A satellite antenna on a spraying drone must see the whole sky, and the computer leads below it need shelter from rain, spray and knocks. Measured outward from the craft's centre plane, forward from the front beam's middle and up from its top, the antenna (38 mm across, 30 mm tall, on a 52 mm flange) stands at 170 and 19.5 mm, and two M4 threads lie in the beam at 124 and ±12.5 mm; leads loop up to 78 mm forward from the inner side, a hinge fork begins 224 mm out and rises 3.5 mm above the beam, and a sheet-metal pan lies 147.5 mm below, rising forward at 21° from 79.5 mm ahead. It stays outdoors for years and 3,000 are needed a year.

Metal would blind the antenna. ASA lets radio through and stands sunlight, and one moulding can be roof, skirt and antenna tower together.

Walls are 2.5 mm. The roof lies 10 mm above the beam, and the tower rises to 70 mm. The antenna's flange is bonded under a step in the tower, so no screw pierces the roof above it, and about 4 mm stays free over its top.

The skirt runs forward round the leads and ends 1 mm above the pan, following its slope. It is open toward the computer for the leads. On the outer side it is cut away up to 4.5 mm above the beam, which clears the fork by 1 mm.

Two bosses reach down to the beam, with the screw heads sunk onto 3 mm of plastic. The walls have 0.8° of draft, and the edges where the mould's halves shut lean 3.2° so that they do not scrape.

CAD program (FreeCAD, mm):

```python
"""Right antenna housing. x runs outward from the craft's centre plane, y backward and z up; the front beam's middle lies at y = -294.5, and its top at z = 699."""

import math
import FreeCAD as App
import Part
from FreeCAD import Vector

FRONT_Z = 665
BEAM_H = 68
TOWER_AT, HOUSING_TOP, HOUSING_SCREWS = (170, -314), 709, [(124, -282), (124, -307)]
PAN_Z = 550
PAN_T = 1.5
PAN_KNEE = -374
PAN_RISE = 21
Z = Vector(0, 0, 1)
CLEAR = {3: 3.4, 4: 4.5, 5: 5.5, 6: 6.6}  # clearance holes
INSIDE_R = 1.5
SHUT_OFF = 3.2


def sin(a):
    return math.sin(math.radians(a))


def cos(a):
    return math.cos(math.radians(a))


def tan(a):
    return math.tan(math.radians(a))


def box(x0, x1, y0, y1, r=0):
    return [(x0, y0, r), (x1, y0, r), (x1, y1, r), (x0, y1, r)]


def around(corners):
    """Each corner with its radius, and the unit ways to the corner before and after."""
    for k, (x, y, *r) in enumerate(corners):
        here = Vector(x, y, 0)
        before, after = corners[k - 1], corners[(k + 1) % len(corners)]
        back = (Vector(before[0], before[1], 0) - here).normalize()
        on = (Vector(after[0], after[1], 0) - here).normalize()
        yield here, r[0] if r else 0, back, on


def inset(corners, by):
    """The same outline, smaller all round."""
    hand = math.copysign(1, sum(a[0] * b[1] - a[1] * b[0] for a, b in zip(corners, corners[1:] + corners[:1])))
    moved = []
    for here, r, back, on in around(corners):
        opening = on.cross(back).z * hand
        p = here + (back + on) * (by / opening)
        moved.append((p.x, p.y, r and max(r - math.copysign(1, opening) * by, 0.3)))
    return moved


def path(corners):
    """For each corner: where its arc begins, its middle (None if sharp) and where it ends."""
    for here, r, back, on in around(corners):
        half = math.degrees(back.getAngle(on)) / 2
        yield here + back * (r / tan(half)), here + (back + on).normalize() * (r / sin(half) - r) if r else None, here + on * (r / tan(half))


def sketch(corners, z=0):
    """The outline as a closed wire at height z."""
    stops = list(path(corners))
    edges = []
    for (start, middle, end), after in zip(stops, stops[1:] + stops[:1]):
        if middle is not None:
            edges.append(Part.Arc(start, middle, end).toShape())
        if (after[0] - end).Length > 1e-6:
            edges.append(Part.LineSegment(end, after[0]).toShape())
    return Part.Wire(edges).translated(Vector(0, 0, z))


def pad(corners, z0, z1, draft):
    """An outline raised from z0 to z1; it narrows on the way by the draft."""
    return Part.makeLoft([sketch(corners, z0), sketch(inset(corners, abs(z1 - z0) * tan(draft)), z1)], True, True)


def spun(profile, spot):
    """The solid that corners (r, z) sweep about an upright axis."""
    wire = sketch(profile).rotated(Vector(0, 0, 0), Vector(1, 0, 0), 90)
    return Part.Face(wire).revolve(Vector(0, 0, 0), Z, 360).translated(Vector(spot[0], spot[1], 0))


def pegs(spots, d, z0, z1, draft=0):
    """Round bosses or cored holes, d across at z0, narrowing toward z1 by the draft."""
    profile = [(0, z0), (d / 2, z0), (d / 2 - abs(z1 - z0) * tan(draft), z1), (0, z1)]
    return [spun(profile, spot) for spot in spots]


def pockets(spots, d, mouth, floor, draft, r):
    """Pockets sunk with draft, here for the screw heads; their walls meet the floor in a round."""
    profile = [(0, mouth), (d / 2, mouth), (d / 2 - abs(floor - mouth) * tan(draft), floor, r), (0, floor)]
    return [spun(profile, spot) for spot in spots]


def trim(shape, point, normal):
    """Takes off what lies on the normal's side of a plane."""
    waste = Part.makeBox(2000, 2000, 1000, Vector(-1000, -1000, 0))
    waste.Placement = App.Placement(Vector(*point), App.Rotation(Z, Vector(*normal)))
    return shape.cut(waste)


def rings(shape, spots, z, reach):
    """The edges at height z whose centres lie within reach of a spot."""
    return [e for e in shape.Edges if any((e.CenterOfMass - Vector(x, y, z)).Length < reach and abs(e.CenterOfMass.z - z) < 0.01 for x, y in spots)]


BRACKET_Z = FRONT_Z + BEAM_H / 2
HOUSING_WALL, HOUSING_DRAFT, TOWER_STEP, TOWER_TOP = 2.5, 0.8, 735, 769
HOUSING_PLAN = [(103, -268), (103, -428, 3), (123, -430, 3), (181, -373, 4), (216, -371, 3), (237, -352, 3), (237, -268)]
HOUSING_SEAT, HOUSING_EAVE, HOUSING_NOTCH = BRACKET_Z + 3, 703.5, 635


def housing_body(wall=0):
    plan = inset([(x, -230 if y > -270 else y, *r) for x, y, *r in HOUSING_PLAN], wall)
    roof = [(x, y, max(r, 2) if r and wall else r) for x, y, r in inset(plan, 6 - wall / 4)]
    top = HOUSING_TOP - wall
    body = pad(plan, HOUSING_TOP - 9 - wall / 2, 540, -HOUSING_DRAFT)
    body = body.fuse(Part.makeLoft([sketch(plan, HOUSING_TOP - 9 - wall / 2), sketch(roof, top)], True, True))
    if wall:
        body = body.makeFillet(INSIDE_R, [e for e in body.Edges if abs(e.CenterOfMass.z - top) < 0.01 and e.CenterOfMass.y < -250])
    tower = [(0, 690), (31 - wall, 690), (30.2 - wall, TOWER_STEP - wall, 3.5 - wall), (25 - wall, TOWER_STEP - wall, 0 if wall else INSIDE_R), (23.5 - wall, TOWER_TOP - wall, 5 - wall), (0, TOWER_TOP - wall)]
    body = body.fuse(spun(tower, TOWER_AT))
    if not wall:
        body = body.makeFillet(INSIDE_R, rings(body, [TOWER_AT], top, 32))
    return body


def housing_openings():
    """Toward the computer, and toward the hinge."""
    openings = [pad(corners, HOUSING_EAVE, 500, -SHUT_OFF) for corners in (box(40, 113, -372, -200), box(226, 300, -351, -200))]
    openings.append(pad(box(218, 300, -480, -200), HOUSING_NOTCH, 500, -SHUT_OFF))
    return openings


def make_right_antenna_housing():
    """A roof over the beam's end with the antenna's tower on it, and a skirt in front."""
    housing = housing_body().cut(housing_body(HOUSING_WALL))
    housing = housing.fuse(pegs(HOUSING_SCREWS, 13, HOUSING_TOP - 1, BRACKET_Z, 3))
    housing = housing.makeFillet(INSIDE_R, rings(housing, HOUSING_SCREWS, HOUSING_TOP - HOUSING_WALL, 7))
    housing = housing.cut(pockets(HOUSING_SCREWS, 8.4, HOUSING_TOP, HOUSING_SEAT, 3, 0.3))
    housing = housing.cut(pegs(HOUSING_SCREWS, CLEAR[4], HOUSING_SEAT + 1, BRACKET_Z))
    housing = trim(housing, (0, HOUSING_PLAN[0][1], HOUSING_TOP), (0, 1, -0.02))
    housing = trim(housing, (0, PAN_KNEE, PAN_Z + PAN_T + 1), (0, -sin(PAN_RISE), -cos(PAN_RISE)))
    housing = trim(housing, (0, 0, PAN_Z + PAN_T + 1), (0, 0, -1))
    return housing.cut(housing_openings())


result = make_right_antenna_housing()
Part.show(result)
```
